Two upright plates, 70 mm apart, carry the front suspension of a delivery robot. Y is sideways from the middle, Z up from the ground.

- Wishbone pins, 10 mm: Y ±68, Z 95 and 165. Damper pins, 10 mm: Y ±160, Z 335.
- Joins the frame rails' inner faces at Y ±190, Z 320.5 to 350.5.
- Two webs join the plates at Y ±50, Z 84 to 280.
- Cables pass through within Y ±93, Z 292 to 314.
- Wishbones sweep outside Y ±85 below Z 190, and outside Y ±110 from there to Z 208; springs stand outside Y ±140 from there to Z 317.
- A kerb strike on one wheel gives 11 kN sideways per plate at about Z 125, in opposite senses.
- Pins in both plates must line up. Outdoors, wet and salted. Hands reach the edges in service.
- 200 a year.

The outline follows its neighbours: 164 mm wide at the wishbones, 260 mm above them, then arms out to the rails. Laser-cut 6 mm S355 suits that shape and welds to the frame.

The weakest places are the arms, 30 mm deep and 60 mm long. The force acts 210 mm below them. An arm held at both ends bends about its middle, at Y ±160, so each rail takes 11 kN x 210 / 320, or 7.2 kN, up or down. The arm sees half of 7.2 kN x 60 mm: on 900 mm³ that is 240 MPa. Its half of the sideways force, 5.5 kN on 180 mm², adds 30 MPa, which makes 270 MPa. It is more if the rail twists: with no hold there, the arm sees all of 6.1 kN x 60 mm, or 440 MPa with the sideways force. S355 yields at 355 MPa, so it needs testing. Corners have 12 mm radii. A 196 x 34 mm slot passes the cables.

The pin holes are drilled and reamed through both plates after welding, because welding would pull finished holes out of line. Two 6.6 mm holes on the centre line hold the plate while its edges are broken, and again in the welding jig. There is also an 84 x 26 mm window at Z 136.

The model, in build123d:

```python
"""Subframe plate. Its x and y are the product's Y and Z."""

from build123d import *

TUBE = 30
NUT_HEAD = 1.5
DECK_Z = 355
DECK_T = 3
RAIL_Y = 205
RAIL_Z = DECK_Z - DECK_T - NUT_HEAD - TUBE / 2
PLATE_T = 6
PLATE_FLARE, HARNESS_WINDOW, HARNESS_Z = (130, 196, 256), (196, 34), 303  # above the wishbones they widen to this half width, between these heights
JIG_HOLES = [(0, 190), (0, 260)]  # they hold each plate while its edges are broken, and in the welding jig
INNER_Y, OUTER_Y, WISHBONE_ZS = 68, 173, (95, 165)
PIN_D = 10
FRONT_EYES = ((160, 335), (OUTER_Y, 193))  # y and z of the front damper's eyes
CLEARANCE = {3: 3.4, 4: 4.5, 5: 5.5, 6: 6.6, 8: 9}
HANDS = (-1, 1)  # left, right
CROSS_L = 2 * RAIL_Y - TUBE
SUBFRAME_HOLES = [(h * y, z) for h in HANDS for y, z in (*((INNER_Y, z) for z in WISHBONE_ZS), FRONT_EYES[0])]

top, under, half, wide, (flare, low, high) = RAIL_Z + TUBE / 2, RAIL_Z - TUBE / 2, CROSS_L / 2, INNER_Y + 14, PLATE_FLARE
with BuildPart() as plate:
    with BuildSketch() as outline:
        edge = [(wide, WISHBONE_ZS[0] - 16), (wide, low), (flare, high), (flare, under), (half, under), (half, top)]
        Polygon(*edge, *[(-y, z) for y, z in edge[::-1]], align=None)
        fillet([v for v in outline.vertices() if abs(v.X) < half - 1], 12)
        with Locations((0, HARNESS_Z)):
            SlotOverall(*HARNESS_WINDOW, mode=Mode.SUBTRACT)
        with Locations((0, 136)):
            RectangleRounded(84, 26, 10, mode=Mode.SUBTRACT)
        with Locations(*SUBFRAME_HOLES):
            Circle(PIN_D / 2, mode=Mode.SUBTRACT)  # H7
        with Locations(*JIG_HOLES):
            Circle(CLEARANCE[6] / 2, mode=Mode.SUBTRACT)
    extrude(amount=PLATE_T)

result = plate.part
```
